This gear swings a robot's flippers through a friction clutch, and it has to slip when someone forces them.

- Driver: a 17-tooth pinion, module 1, 20 degrees, 34 mm from the clutch's axis. Ratio 3 to 1.
- Datum: one end of the common tooth band; the pinion's teeth reach from -0.5 to 12.5 mm.
- Clutch hub: a 20 mm journal that the gear turns on when slipping. Its 40 mm flange, 4.5 mm thick, lies between 2.5 and 7 mm.
- A bronze disc, 20.3 x 40 x 1 mm, lies on that flange, so its gripping face is at 8 mm. A second disc presses from the other side and may start anywhere up to 13 mm.
- Clamping force 8,960 N; slip at 27 N m.
- Gear grease; 200 a year.

For 3 to 1 at 34 mm the gear has 51 teeth of module 1. At slip the tooth force is 27 / 0.0255 = 1,059 N. Over a 12 mm face, with a Lewis factor of 0.41, the root sees about 215 MPa, so it is hobbed in 16MnCr5 and case-hardened. The hard skin also suits the rubbing faces.

The clutch's flange lies inside the tooth band, so I hollow the gear from that end: a recess of 42.5 mm, 8 mm deep, clears the flange by 1.25 mm all round, and the disc by at least 0.65 at the bevelled corner. What remains is a web 4 mm thick for the discs to grip, and a rim with 3 mm under the tooth roots.

The web's far face is flush with the teeth at 12 mm, so the second disc sits outside. Both faces are ground, because the slip torque depends on them. They see 8,960 / 933 mm² = 9.6 MPa.

The bore of 20.04 mm turns on the journal.

The model, in build123d:

```python
"""Flipper gear."""

import math
from build123d import *

UP = (Align.CENTER, Align.CENTER, Align.MIN)


def polar(r, degrees):
    return r * math.cos(math.radians(degrees)), r * math.sin(math.radians(degrees))


KEY_DEPTH = {3: (1.8, 1.4)}  # DIN 6885: in the shaft, in the hub
MODULE = 1
BACKLASH = 0.06
LIGHTENING_D = 6
FLIP_GEAR_TEETH = 51
FLIP_GEAR_W = 12
FLIP_WEB_T = 4
FLIP_RECESS_D = 42.5
SHAFT_PLAY = 0.04
CLUTCH_D = 20


def chamfered(steps, inward):
    """Points (diameter, z) of a turned outline. A third number chamfers that corner; inward is -1 outside and 1 in a bore."""
    points = []
    for k, (d, z, *c) in enumerate(steps):
        if not c:
            points.append((d, z))
        elif k + 1 < len(steps) and steps[k + 1][0] == d:
            points += [(d + 2 * inward * c[0], z), (d, z + c[0])]
        else:
            points += [(d, z - c[0]), (d + 2 * inward * c[0], z)]
    return points


def turned(outside, inside=None, grooves=()):
    """A turned body about Z. grooves: (diameter, z, width) on the outside."""
    outer = chamfered(outside, -1)
    inner = chamfered(inside, 1) if inside else [(0, outer[0][1]), (0, outer[-1][1])]
    with BuildPart() as body:
        with BuildSketch(Plane.XZ) as section:
            Polygon(*[(d / 2, z) for d, z in outer + inner[::-1]], align=None)
            for d, z, w in grooves:
                with Locations((d / 2, z)):
                    Rectangle(d, w, align=(Align.MIN, Align.MIN), mode=Mode.SUBTRACT)
        revolve(section.sketch, Axis.Z)
    return body.part


def tube(d, length, c=0.3, z=0):
    return [(d, z, c), (d, z + length, c)]


def keyway_in_hub(bore, width, length):
    with BuildPart() as slot:
        Box(bore / 2 + KEY_DEPTH[width][1], width, length, align=(Align.MIN, Align.CENTER, Align.MIN))
    return slot.part


def gear_outline(module, teeth):
    """Involute teeth of 20 degrees; one is centred on +X."""
    pitch, angle = module * teeth / 2, math.radians(20)
    base, root, tip = pitch * math.cos(angle), pitch - 1.25 * module, pitch + module
    involute = lambda a: math.tan(a) - a
    half = lambda r: math.degrees((math.pi * module / 2 - BACKLASH) / (2 * pitch) + involute(angle) - involute(math.acos(min(base / r, 1))))
    start = max(base, root)
    with BuildSketch() as outline:
        with BuildLine():
            for k in range(teeth):
                at = lambda r, side, k=k: polar(r, 360 * k / teeth + side * half(r))
                for side in (-1, 1):
                    ThreePointArc(at(start, side), at((start + tip) / 2, side), at(tip, side))
                    if start > root:
                        Line(at(root, side), at(start, side))
                Line(at(tip, -1), at(tip, 1))
                Line(at(root, 1), at(root, -1, k + 1))
        make_face()
    return outline.sketch


def tip_d(module, teeth):
    return module * (teeth + 2)


def blank_of(module, teeth, width):
    return [(tip_d(module, teeth), 0), (tip_d(module, teeth), width)]


FLIP_WEB_AT = FLIP_GEAR_W - FLIP_WEB_T
FLIPPER_GEAR = blank_of(MODULE, FLIP_GEAR_TEETH, FLIP_GEAR_W), [(FLIP_RECESS_D, 0, 0.4), (FLIP_RECESS_D, FLIP_WEB_AT - 0.6), (FLIP_RECESS_D - 1.2, FLIP_WEB_AT), *tube(CLUTCH_D + SHAFT_PLAY, FLIP_WEB_T, 0.3, FLIP_WEB_AT)]
module = MODULE
teeth = FLIP_GEAR_TEETH
width = FLIP_GEAR_W
outline = FLIPPER_GEAR
key = None
holes = ()

blank, toothed = turned(*outline), gear_outline(module, teeth)
keyway = key and keyway_in_hub(outline[1][0][0], key, outline[0][-1][1])
with BuildPart() as wheel:
    extrude(toothed, amount=outline[0][-1][1])
    add(blank, mode=Mode.INTERSECT)
    if key:
        add(keyway, mode=Mode.SUBTRACT)
    for at in holes:
        with Locations(at):
            Cylinder(LIGHTENING_D / 2, width, align=UP, mode=Mode.SUBTRACT)

result = wheel.part
```
